Design the upright wall that holds the right-hand pivot of a welding positioner's tilting head 386 mm above a foot tube, which reaches 40 mm outward from the wall's inner face; 300 are needed a year. From the pivot's axis, it meets a housing outside, with a 60 mm spigot and four M6 screws on an 84 mm circle, at 45° to the upright; a worm bracket flat on its inner face, bored 60 mm for the same spigot, with four M10 threads centred 135 mm out on a line 16° rearward of straight down, 24 mm apart along it and 118 mm across it; an M20 stop screw 80 mm out on that line; and two tie rods with M10 screws, 326 mm below and 48 and 207 mm behind. The bracket brings in 580 N m about the axis, the head 2.3 kN downward, and the upright table's underside stands 113 mm in front.

Most of the load lies in the wall's own plane, so a thin plate can carry it if it is kept from swaying sideways. It is laser-cut from 5 mm S235, and both long edges are folded 25 mm outward. The flanges stiffen it, are welded to the foot tube and leave the inner face flat for the worm bracket. Their lower ends are square to the leaning folds: the front one touches the tube with its outer edge, but the rear one ends 1.3 to 2.7 mm above it, so the fillet weld there must fill the gap and have a leg longer by as much.

The tie rods lie behind the pivot, so the plate leans forward by about 15° from a base 255 mm wide. There, 580 N m + 2.3 kN × 0.145 m = 910 N m, and over 54 cm³ that is 17 MPa, without counting the flanges. The front edge stays nearly 28 mm behind the upright table.

The pivot hole is 60.2 mm, so the bracket's closer bore centres the housing. The stop screw passes freely through a 21 mm hole into the bracket. Screw holes are 11 mm for M10 and 6.6 mm for M6.

The part in build123d (millimetres):

```python
"""Right side plate."""

from math import asin, cos, degrees, pi, radians, sin, tan
from build123d import *

CLEAR = {3: 3.4, 4: 4.5, 5: 5.5, 6: 6.6, 8: 9, 10: 11, 12: 13.5}
EDGE_R = 0.3  # brushed onto the cut edges of pieces that are too large to tumble
RIGHT = (1, 0, 0)
PIVOT_Z = 450  # tilt axis, along x at y = 0
FOOT_W = 60
PAD_T = 4
FOOT_TOP = PAD_T + FOOT_W
SIDE_T = 5
SIDE_BEND_R = 5
SIDE_FLANGE = 25
SIDE_FRONT_Y, SIDE_FRONT_LEAN, SIDE_FRONT_TOP = 17, 14.5, 462
SIDE_REAR_Y, SIDE_REAR_LEAN, SIDE_TOP = 272, 15.5, 516
SIDE_BROW_Y, SIDE_BROW_R, SIDE_EAR_R = -24, 30, 10
SIDE_KNEE, SIDE_KNEE_R = 1, 2.5  # the brow runs smoothly into the flanges' ends
TIE_YS = (48, 207)
TIE_Z = 124
PIVOT_SPIGOT_D = 60
PIVOT_PCD = 84
WORM_M = 2.5
SECTOR_TEETH = 92
WORM_D = 40
WORM_X, WORM_SLOPE = 203, 16
WORM_LEAD_ANGLE = degrees(asin(WORM_M / WORM_D))
WORM_LEAD = pi * WORM_M / cos(radians(WORM_LEAD_ANGLE))
SECTOR_R = SECTOR_TEETH * WORM_LEAD / (2 * pi)
WORM_CENTRES = SECTOR_R + WORM_D / 2
STOP_R = 80
STOP_ANGLE = WORM_SLOPE - 90
STOP_THREAD = 20
BLOCK_AT = 59
BLOCK_SCREW_PITCH = 24


def polar(r, angle):
    return r * cos(radians(angle)), r * sin(radians(angle))


def circle_of(pcd, count, start=0):
    return [polar(pcd / 2, start + 360 * k / count) for k in range(count)]


def corners(dx, dy, centre=(0, 0)):
    return [(centre[0] + i * dx / 2, centre[1] + j * dy / 2) for i in (-1, 1) for j in (-1, 1)]


def circles(plane, d, spots=((0, 0),), bore=0):
    with BuildSketch(plane) as sketch:
        with Locations(*spots):
            Circle(d / 2)
            if bore:
                Circle(bore / 2, mode=Mode.SUBTRACT)
    return sketch.sketch


def cut(sketch, depth, both=False):
    extrude(sketch, amount=depth, both=both, mode=Mode.SUBTRACT)


def drill(plane, d, depth, spots=((0, 0),), both=False):
    cut(circles(plane, d, spots), depth, both)


def flange(middle, out, up, length, leg, t, r):
    """A right-angle bend and its leg; middle lies on the outer face, where the bend begins."""
    plane = Plane(middle, x_dir=out, z_dir=Vector(out).cross(Vector(up)))
    with BuildSketch(plane) as section:
        with Locations((0, r + t)):
            Circle(r + t)
            Circle(r, mode=Mode.SUBTRACT)
        Rectangle(r + t, r + t, align=Align.MIN, mode=Mode.INTERSECT)
        with Locations((r, r + t)):
            Rectangle(t, leg - r - t, align=Align.MIN)
    extrude(section.sketch, amount=length / 2, both=True)


WORM = Pos(WORM_X, 0, PIVOT_Z) * Rot(X=WORM_SLOPE - 90) * Pos(0, WORM_CENTRES)  # the worm's middle; y points away from the pivot, z rearward and up
BLOCK_SCREWS = [tuple((WORM * Pos(0, v, s)).position)[1:] for v, s in corners(BLOCK_SCREW_PITCH, 2 * BLOCK_AT)]


def side_plate_blank(brushed):
    """The right-hand plate about the pivot, with the holes that both plates have; its foot stays square for the weld."""
    bend, base = SIDE_BEND_R + SIDE_T, FOOT_TOP - PIVOT_Z
    sides = ((-1, SIDE_FRONT_Y, SIDE_FRONT_LEAN, SIDE_FRONT_TOP), (1, SIDE_REAR_Y, SIDE_REAR_LEAN, SIDE_TOP))
    lines = []
    for way, y, lean, top in sides:
        start = y - way * bend / cos(radians(lean))
        lines.append(((start, base), (start - (top - FOOT_TOP) * tan(radians(lean)), top - PIVOT_Z)))
    knees = [Vector(high) - polar(way * SIDE_KNEE, lean) for (way, _, lean, _), (_, high) in zip(sides, lines)]
    brow = Vector(SIDE_BROW_Y, knees[1].Y)
    with BuildPart() as plate:
        with BuildSketch(Plane.YZ) as web:
            Polygon(lines[0][0], *lines[1], knees[1], brow, knees[0], lines[0][1], align=None)
            for corner, r in ((brow, SIDE_BROW_R), *((knee, SIDE_KNEE_R) for knee in knees)):
                fillet(web.vertices().sort_by_distance(corner)[0], r)
        extrude(amount=SIDE_T)
        for (way, _, lean, _), (low, high) in zip(sides, lines):
            along, out = Vector(0, *polar(1, 90 + lean)), Vector(0, *polar(way, lean))
            low, high = Vector(0, *low) + along * (bend * tan(radians(lean)) if way < 0 else 0), Vector(0, *high)
            flange((low + high) / 2, out, RIGHT, (high - low).length, SIDE_FLANGE, SIDE_T, SIDE_BEND_R)
            ear = high + out * (bend - SIDE_T / 2) + Vector(SIDE_FLANGE, 0, 0)
            fillet(min(plate.edges(), key=lambda e: (e.center() - ear).length), SIDE_EAR_R)
        if brushed:  # up one flange, over the brow and down the other
            fillet([edge for edge in plate.edges().group_by(Axis.X)[-1] if edge.length > SIDE_FLANGE], EDGE_R)
        drill(Plane.YZ, PIVOT_SPIGOT_D + 0.2, SIDE_T)
        drill(Plane.YZ, CLEAR[6], SIDE_T, circle_of(PIVOT_PCD, 4, 45))
        drill(Plane.YZ, CLEAR[10], SIDE_T, [(y, TIE_Z - PIVOT_Z) for y in TIE_YS])
    return plate.part


brushed = True

with BuildPart() as plate:
    add(side_plate_blank(brushed))
    drill(Plane.YZ, CLEAR[10], SIDE_T, [(y, z - PIVOT_Z) for y, z in BLOCK_SCREWS])
    drill(Plane.YZ, STOP_THREAD + 1, SIDE_T, [polar(STOP_R, STOP_ANGLE)])

result = plate.part
```
